A small jaw grips two cables in the entry plate of a motor's terminal box, so that a pull on them does not reach the terminals. Zero is the axis of its screw, at the level of the stop.

- Plate: 6.8 mm thick, with an opening from below 28.6 mm wide at its narrowest, centred 1.5 mm toward the power cable. The plate's lower edge is 9.5 mm below the stop.
- Screw: M3, inserted from below into the stop.
- Power cable: 12.2 mm, centred 9.5 mm to one side and 4 mm above the stop. The plate's rib bears on it 5.5 mm above its centre.
- Feedback cable: 8.8 mm, 8 mm to the other side, at the same height. The rib above it is 4 mm from its centre.
- Both jackets are to be squeezed by about a tenth, without cutting them.
- It lies outside the box's seal, open to dust and water jets. 5,000 a year.

The two cables differ, so the top does too. The feedback cable lies on the flat: 4 mm below its centre and 4 above leave 8.0 mm for a jacket of 8.8. The power cable reaches lower and gets a hollow of 6.5 mm radius about its own centre. A rib 1 mm high in the hollow leaves 5.5 + 5.5 = 11.0 mm for 12.2. Its tip is rounded, so it presses the jacket without cutting.

The jaw is 28.3 mm wide, which leaves 0.15 mm on each side for paint and easy fitting, and 9.5 mm high, flush with the plate's edge.

Pressure die casting in A380 gives hollow, rib and hole with no machining. The die opens along the screw, and one core forms them all from the top. The screw hole therefore narrows downward to 3.4 mm, leaving the most metal where the head bears. Tumbling removes the flash before painting.

The model, in build123d:

```python
"""Entry jaw. z = 0 is its top, which bears on the feedback cable; the power cable lies in its hollow.

x = 0 is the middle of the plate's opening, so the screw's axis stands at x = -1.5.
"""

from math import radians, tan
from build123d import *

DRAFT = 1.5
RIB_DRAFT = 3
CLEAR_D = {3: 3.4, 4: 4.5, 6: 6.6}
ENTRY_H = 27
ENTRY_T = 6.8
ENTRIES = [(8, 13), (-9.5, 10)]  # across and width: for the power cable of 12.2, and the feedback cable of 8.8
JAW_W, JAW_TOP, JAW_PLAY = 29, -4, 0.15
JAW_H = ENTRY_H / 2 + JAW_TOP
JAW_SCREW_AT = -1.5
BITE_H, BITE_W, BITE_FOOT = 1, 0.8, 2.4  # with the jaw drawn home, these ribs squeeze each cable by a tenth
HIGH = (Align.CENTER, Align.CENTER, Align.MAX)


def lean(depth, angle):
    """How far a drafted wall moves over that depth."""
    return depth * tan(radians(angle))


def outline(corners, plane=Plane.XY):
    """A sketch through corners (x, y) or (x, y, radius)."""
    with BuildSketch(plane) as sketch:
        Polygon(*[c[:2] for c in corners], align=None)
        for radius in sorted({c[2] for c in corners if len(c) > 2}):
            round_ones = [Vector(*c[:2]) for c in corners if c[2:] == (radius,)]
            fillet([v for v in sketch.vertices() if any((Vector(v) - corner).length < 0.001 for corner in round_ones)], radius)
    return sketch.sketch


def bite(length, plane):
    """A rib across a cable: along the plane's normal, standing on its x axis."""
    with BuildPart() as rib:
        extrude(outline([(BITE_FOOT / 2, -0.2), (BITE_W / 2, BITE_H, 0.3), (-BITE_W / 2, BITE_H, 0.3), (-BITE_FOOT / 2, -0.2)], plane), amount=length / 2, both=True)
    return rib.part


def jaw_blank():
    with BuildPart() as blank:
        with BuildSketch():
            RectangleRounded(JAW_W - 2 * (JAW_PLAY + lean(ENTRY_T / 2, RIB_DRAFT)), ENTRY_T, 0.5)
        extrude(amount=-JAW_H, taper=DRAFT)
    return blank.part


across, d = ENTRIES[0]
with BuildPart() as jaw:
    add(jaw_blank())
    with Locations((across, 0, -JAW_TOP)):
        Cylinder(d / 2, 2 * ENTRY_T, rotation=(90, 0, 0), mode=Mode.SUBTRACT)
    add(bite(d * 0.7, Plane((across, 0, -JAW_TOP - d / 2), x_dir=(0, 1, 0), z_dir=(1, 0, 0))))
    with Locations((JAW_SCREW_AT, 0)):  # cored for its screw
        Cone(CLEAR_D[3] / 2, CLEAR_D[3] / 2 + lean(JAW_H, RIB_DRAFT), JAW_H, align=HIGH, mode=Mode.SUBTRACT)

result = jaw.part
```
